The panning head of a sewer camera is closed in front by this plate, which also holds the lens's 26 x 2 mm sapphire window, two light panes and a 57 x 26 x 1.6 mm board. From the head's front face and the lens axis: the head is 63 x 43 mm, with four M2.5 threads at ±11.75 and ±17 mm; the board is held by two M2 screws at ±16 mm, its lens barrel, 18.5 mm across, stands 3 mm ahead of the board's front, and a row of four LEDs at 6.5 mm pitch stands upright at ±24.5 mm. The head pans 135 degrees each way about an upright axis 18 mm behind that face, in a slot 44 mm high with a wall 46 mm from the axis; it holds 1 bar inside and lies in sewage outside, 60 a year.

The swing limits the outline. The plate is 64 x 43 mm and 15 mm thick, so its front lies 33 mm from the pan axis and a square corner would reach 46 mm, the wall itself. Bevels of 2.5 mm bring that to 44.3.

Behind, a 3 mm recess takes the board, which puts the lens barrel's front at 6 mm. The window sits at 7.5 mm on an O-ring squeezed 23%, under an M27 x 0.5 thread for a clamping ring. A cone opens to 32 mm in front to clear the view. Two upright slots, 28 x 9 mm, seat 2 mm panes over the LEDs.

A 1 mm O-ring runs round the back near the edge. At 1 bar it sees about 240 N, or 60 N a screw. The screws lie inside that ring, so they must seal under their heads, which have 5.8 mm seats.

It is milled from 6061: the front in one set-up, then recess and groove, and the fine thread on the lathe.

CAD program (CadQuery, mm):

```python
"""Faceplate. z forward from its back."""

import cadquery as cq

PITCH = {2: 0.4, 2.5: 0.45, 3: 0.5, 4: 0.7, 5: 0.8, 6: 1, 8: 1.25}
CLEAR = {2: 2.4, 2.5: 2.9, 3: 3.4, 4: 4.5, 5: 5.5, 6: 6.6, 8: 9}
CORD_DEPTH = 1.15
CAMERA_H = 43
FACE_W = 64
FACE_T = 15
FACE_EDGE = 1.2
FACE_BEVEL = 2.5
FACE_GROOVE = 1.3
FACE_GROOVE_DEPTH = 0.75
FACE_CORD_PATH = (60.7, 39.8, 5)
FACE_SCREWS, FACE_SCREW_SEAT, FACE_SCREW_BORE = (23.5, 34), 2.4, 5.8
LENS_CONE = 32
LENS_D = 20
LENS_DEPTH = 7.5
LENS_THREAD = 27
LENS_SEAT = 26.5
LENS_CORD = 22
LIGHTS_X = 24.5
LIGHTS = (9, 28)
PANE = 2
CAMERA_BOARD, CAMERA_BOARD_AT, CAMERA_BOARD_SCREWS = (57, 26), 3, 32


def rounded_block(width, height, corner, depth):
    """A block with rounded corners, from z = 0 up."""
    return cq.Workplane("XY").rect(width, height).extrude(depth).edges("|Z").fillet(corner)


def turned(*corners):
    """A turned piece, through the (diameter, z) corners of its half section."""
    return cq.Workplane("XZ").polyline([(d / 2, z) for d, z in corners]).close().revolve(360, (0, 0, 0), (0, 1, 0))


def face_cord_path(grown, depth):
    width, height, corner = FACE_CORD_PATH
    return rounded_block(width + 2 * grown, height + 2 * grown, corner + grown, depth)


def tap(body, plane, points, size, depth):
    """Blind threads, with their core holes two pitches deeper."""
    core = round(size - PITCH[size] + 0.01, 2 if size < 3 else 1)
    return body.copyWorkplane(cq.Workplane(plane)).pushPoints(points).cboreHole(core, size, depth, depth + 2 * PITCH[size])


seat = FACE_T - LENS_DEPTH
front = cq.Workplane("XY", origin=(0, 0, FACE_T))

plate = rounded_block(FACE_W, CAMERA_H, 6, FACE_T).faces(">Z").edges().chamfer(FACE_EDGE)
bevelled = (
    cq.Workplane("XZ")
    .polyline([
        (FACE_W / 2, 0), (FACE_W / 2, FACE_T - FACE_BEVEL), (FACE_W / 2 - FACE_BEVEL, FACE_T),
        (-FACE_W / 2 + FACE_BEVEL, FACE_T), (-FACE_W / 2, FACE_T - FACE_BEVEL), (-FACE_W / 2, 0),
    ])
    .close()
    .extrude(CAMERA_H, both=True)
)
plate = plate.intersect(bevelled)

plate = plate.cut(turned((0, 0), (LENS_D, 0), (LENS_D, seat), (LENS_SEAT, seat), (LENS_SEAT, seat + 1), (LENS_THREAD, seat + 1),
                         (LENS_THREAD, FACE_T - (LENS_CONE - LENS_THREAD) / 2), (LENS_CONE, FACE_T), (0, FACE_T)))
# the head's 1 bar presses the O-ring outward; if that is lost, water presses it against its inner wall
plate = plate.cut(turned((LENS_CORD, seat - CORD_DEPTH), (LENS_SEAT, seat - CORD_DEPTH),
                         (LENS_SEAT, seat + CORD_DEPTH), (LENS_CORD, seat + CORD_DEPTH)))

cord_groove = face_cord_path(FACE_GROOVE / 2, FACE_GROOVE_DEPTH).cut(face_cord_path(-FACE_GROOVE / 2, FACE_GROOVE_DEPTH))
plate = plate.cut(cord_groove)
plate = plate.cut(rounded_block(CAMERA_BOARD[0] + 1, CAMERA_BOARD[1] + 1, 3.5, CAMERA_BOARD_AT))

for shrink, depth in ((0, PANE + 0.2), (2, FACE_T - CAMERA_BOARD_AT)):
    plate = (
        plate.copyWorkplane(front)
        .pushPoints([(-LIGHTS_X, 0), (LIGHTS_X, 0)])
        .slot2D(LIGHTS[1] - shrink, LIGHTS[0] - shrink, 90)
        .cutBlind(-depth)
    )

plate = (
    plate.copyWorkplane(front)
    .rarray(*FACE_SCREWS, 2, 2)
    .cboreHole(CLEAR[2.5], FACE_SCREW_BORE, FACE_SCREW_SEAT, FACE_T)
)
board_seat = cq.Plane(origin=(0, 0, CAMERA_BOARD_AT), xDir=(1, 0, 0), normal=(0, 0, -1))
plate = tap(plate, board_seat, [(-CAMERA_BOARD_SCREWS / 2, 0), (CAMERA_BOARD_SCREWS / 2, 0)], 2, 5.6)

result = plate
```
